Patch cords from 24 fibre ports need a support in front of a sliding drawer, where they can be tied and where their 20 N is carried. Take the drawer's front face and the flat seat under it as datums. M3 threads lie 9 mm behind the face, 55 and 165 either side of centre, and the seat is flat to 22 behind. The ports' axis is 18.5 above the seat, and the plugs are 10 across. When the drawer shuts, the part enters an opening 382 wide. The cabinet door leaves 96 in front of the face. Only 3 mm are free below the seat, screw heads of 1.65 included. One goes on each of 3,000 panels a year, in dry rooms.

The 3 mm below the seat, less the screw heads, leaves 1.35 for the sheet, so it is 1.2 mm steel. It is 378 wide, 2 clear of the opening at each side, and reaches 82 in front of the face, inside the door's limit.

The front edge is turned up 8 mm high. That stiffens it, and it still ends 6.7 below the plugs. Six slots of 10 x 4, 63 in front of the face, take ties for four cords each.

The shelf runs back to 22, where it levers against the seat. 20 N at the slots pulls on the four screws with 20 x 85 / 13 = 131 N in all; ending at 15 would double that. Bending at the screws is about 16 MPa.

One bend and punched holes suit turret and brake; the lip's corners are rounded, and it is powder-coated.

The part in OpenSCAD (millimetres):

```openscad
// Cord shelf. Origin: the middle of its top, under the face.

$fn = 96;
eps = 0.01;

SHELL_T = 1.2;  // sheet: thickness and inside bend radius
SHELL_R = 1.2;
M3_CLEAR = 3.4;
FACE_FOOT = 22;
SHELF_W = 378;
SHELF_OUT = 82;
SHELF_LIP = 8;
LIP_R = 2;
TIE_X = [-175, -115, -55, 55, 115, 175];
TIE_Y = 19 - SHELF_OUT;
TIE_SLOT = [10, 4];
SHELF_SCREWS = [for (x = [-165, -55, 55, 165]) [x, 9]];

outer_r = SHELL_R + SHELL_T;
lip_top = SHELF_LIP - SHELL_T;

function arc(c, r, from, to, steps = 24) =
    [for (i = [0:steps])
        let (a = from + (to - from) * i / steps)
        c + r * [cos(a), sin(a)]];

// Section across the shelf: x runs along Y, y runs up
module profile() {
    bend = [outer_r - SHELF_OUT, SHELL_R];
    polygon(concat(
        [[FACE_FOOT, 0]],
        arc(bend, SHELL_R, 270, 180),
        [[SHELL_T - SHELF_OUT, lip_top], [-SHELF_OUT, lip_top]],
        arc(bend, outer_r, 180, 270),
        [[FACE_FOOT, -SHELL_T]]
    ));
}

// Rounds the top corner of the lip at the +X end
module lip_corner() {
    translate([SHELF_W / 2 - LIP_R, SHELL_T - SHELF_OUT + eps, lip_top - LIP_R])
        rotate([90, 0, 0])
            linear_extrude(SHELL_T + 2 * eps)
                difference() {
                    square(LIP_R + eps);
                    circle(r = LIP_R);
                }
}

module slot(size) {
    hull()
        for (side = [-1, 1])
            translate([side * (size[0] - size[1]) / 2, 0])
                circle(d = size[1]);
}

module shelf() {
    difference() {
        rotate([90, 0, 90])
            linear_extrude(SHELF_W, center = true)
                profile();

        lip_corner();
        mirror([1, 0, 0]) lip_corner();

        translate([0, 0, -SHELL_T - eps])
            linear_extrude(SHELL_T + 2 * eps) {
                for (x = TIE_X)
                    translate([x, TIE_Y]) slot(TIE_SLOT);
                for (p = SHELF_SCREWS)
                    translate(p) circle(d = M3_CLEAR);
            }
    }
}

shelf();
```
